- Right-hand side rail of a sloping roller deck on a mobile robot. 50 a year.
- Datum: deck middle on the roller axes; u down the slope, v outward from the rail's inner face.
- 13 rollers at 76.2 mm pitch, u 0 in the middle, five of them with centrifugal brakes, all with sprung 8 mm hexagon spindles that stand out 8 mm. They must not turn, and come out by a push from outside.
- Below, screws from underneath: two post heads, M6 at u ±326 and ±402, v 30; a cross strip, M6 at u -457, v 22; a button box, M5 at u 219 and 289, v 22; cable clips, M4 at u -64 and 152, v 22.
- On top: end stop, M8 through-bolt at u 506, v 22; sensor, M3 at u 334 and 356, v 22.
- Load: 125 N at the middle spindle; 750 N along the rail from the stop.

The spindles need a thin wall that a finger can reach behind, and everything else needs shelves above and below. A channel that opens outward gives both: 66 mm high, 40 mm deep and 1,050 mm long, laser cut and bent from 3 mm 5052-H32.

The spindle holes are hexagons, 8.4 mm across flats. They stop the spindles from turning and let them snap in and out. They lie at mid-height, where bending stress is least. With 125 N in the middle of the 728 mm between posts, the moment is 23 N·m, only a few MPa.

Fixings from below get clinch nuts in the lower flange, so one person can fit them without holding a nut. The sensor gets the same above. The stop's bolt goes through a plain 9 mm hole, for a nut on the open side. Free corners are rounded by 6 mm and edges broken by 0.3 mm, as people reach in here. It stays bare.

CAD program (FreeCAD, mm):

```python
"""Near rail, which is the right-hand one.

x is the brief's u. y starts at the deck's middle: the rail's inner face is at y = -360, and v runs from there toward -y.
"""

import math
import FreeCAD as App
import Part
from FreeCAD import Vector

CLEAR = {3: 3.4, 4: 4.5, 5: 5.5, 6: 6.6, 8: 9, 10: 11}  # clearance holes, ISO 273 medium
CLINCH_HOLE = {3: 4.2, 4: 5.4, 5: 6.4, 6: 8.7, 8: 10.5}
THIN, MEDIUM, THICK = 2, 3, 4  # sheet for the covers and hatch, for brackets and rails, and for the chassis
BEND_R = {THIN: 2, MEDIUM: 4, THICK: 5}
EDGE_BREAK = 0.3  # on cut edges that a hand meets
PROFILE = 40
RACK_Y = 390  # middle of the beams and posts
POST_X = 362
HIGH_POST = 754
LOW_POST = 678
GUSSET_HOLE = 20
ROLLERS = 13
ROLLER_PITCH = 76.2
BETWEEN_RAILS = 720
ROLLER_XS = [(k - ROLLERS // 2) * ROLLER_PITCH for k in range(ROLLERS)]
SPINDLE_HOLE = 8.4
RAIL_L, RAIL_H, RAIL_W = 1050, 66, 40
CLEVIS_HOLES = 76
SLOPE = math.degrees(math.atan((HIGH_POST - LOW_POST) / (2 * POST_X)))
CLEVIS_U = POST_X / math.cos(math.radians(SLOPE))
STOP_BAR_U = 466
FLANGE_Y = 382
STOP_HOLE_U = STOP_BAR_U + PROFILE / 2 + GUSSET_HOLE
DECK_TIE_U = ROLLER_XS[0]
EYE_U = 345
EYE_HOLES = 22
CLIP_US = (-64, 152)
BOX_U = 254
BOX_BOLTS = (-35, 35)
SIDES = (-1, 1)


def outer_r(t):
    return BEND_R[t] + t


def holes(z, d, spots, depth=THICK):
    """Plugs to cut holes with, reaching depth to both sides of the plane."""
    return [Part.makeCylinder(d / 2, 2 * depth, Vector(x, y, z - depth)) for x, y in spots]


def spindle_holes(y, z):
    """Plugs for the hexagon holes of a rail, which keep the rollers' spindles from turning."""
    corner_r = SPINDLE_HOLE / 2 / math.cos(math.pi / 6)
    plugs = []
    for x in ROLLER_XS:
        corners = [
            Vector(x + corner_r * math.cos(k * math.pi / 3), y - MEDIUM, z + corner_r * math.sin(k * math.pi / 3))
            for k in range(6)
        ]
        hexagon = Part.Face(Part.makePolygon(corners + corners[:1]))
        plugs.append(hexagon.extrude(Vector(0, 2 * MEDIUM, 0)))
    return plugs


DECK_TIE_SCREWS = [(DECK_TIE_U, -FLANGE_Y)]
CLEVIS_SCREW_US = [way * CLEVIS_U + step * CLEVIS_HOLES / 2 for way in SIDES for step in SIDES]
BOX_NUTS = [(BOX_U + x, -FLANGE_Y) for x in BOX_BOLTS]
CLIP_NUTS = [(u, -FLANGE_Y) for u in CLIP_US]
EYE_NUTS = [(EYE_U + side * EYE_HOLES / 2, -FLANGE_Y) for side in SIDES]


def rounded_block(lip, back, height, radius):
    """A block as long as the rail, with its two long edges at the back rounded."""
    block = Part.makeBox(RAIL_L, back - lip, height, Vector(-RAIL_L / 2, lip, -height / 2))
    edges = [e for e in block.Edges if abs(e.Length - RAIL_L) < 1e-3 and abs(e.CenterOfMass.y - back) < 1e-3]
    return block.makeFillet(radius, edges)


def channel():
    """A channel that opens outward, about the middle of the upper deck."""
    back = -BETWEEN_RAILS / 2
    lip = back - RAIL_W
    outside = rounded_block(lip, back, RAIL_H, outer_r(MEDIUM))
    inside = rounded_block(lip, back - MEDIUM, RAIL_H - 2 * MEDIUM, BEND_R[MEDIUM])
    rail = outside.cut(inside).removeSplitter().Solids[0]
    corners = [e for e in rail.Edges if abs(e.Length - MEDIUM) < 1e-3 and abs(e.CenterOfMass.y - lip) < 1e-3]
    rail = rail.makeFillet(6, corners)
    # all edges but the bend lines and the short ones across the sheet
    outline = [e for e in rail.Edges if abs(e.Length - MEDIUM) > 1e-3 and abs(e.Length - RAIL_L) > 1e-3]
    return rail.makeChamfer(EDGE_BREAK, outline)


def near_rail():
    web, z = -(BETWEEN_RAILS + MEDIUM) / 2, (RAIL_H - MEDIUM) / 2
    plugs = spindle_holes(web, 0)
    plugs += holes(-z, CLINCH_HOLE[6], [(u, -RACK_Y) for u in CLEVIS_SCREW_US])
    plugs += holes(-z, CLINCH_HOLE[6], DECK_TIE_SCREWS)
    plugs += holes(z, CLEAR[8], [(STOP_HOLE_U, -FLANGE_Y)])
    for z, m, spots in ((-RAIL_H / 2, 5, BOX_NUTS), (-RAIL_H / 2, 4, CLIP_NUTS), (RAIL_H / 2, 3, EYE_NUTS)):
        plugs += holes(z, CLINCH_HOLE[m], spots)
    return channel().cut(Part.makeCompound(plugs))


result = near_rail()
Part.show(result)
```
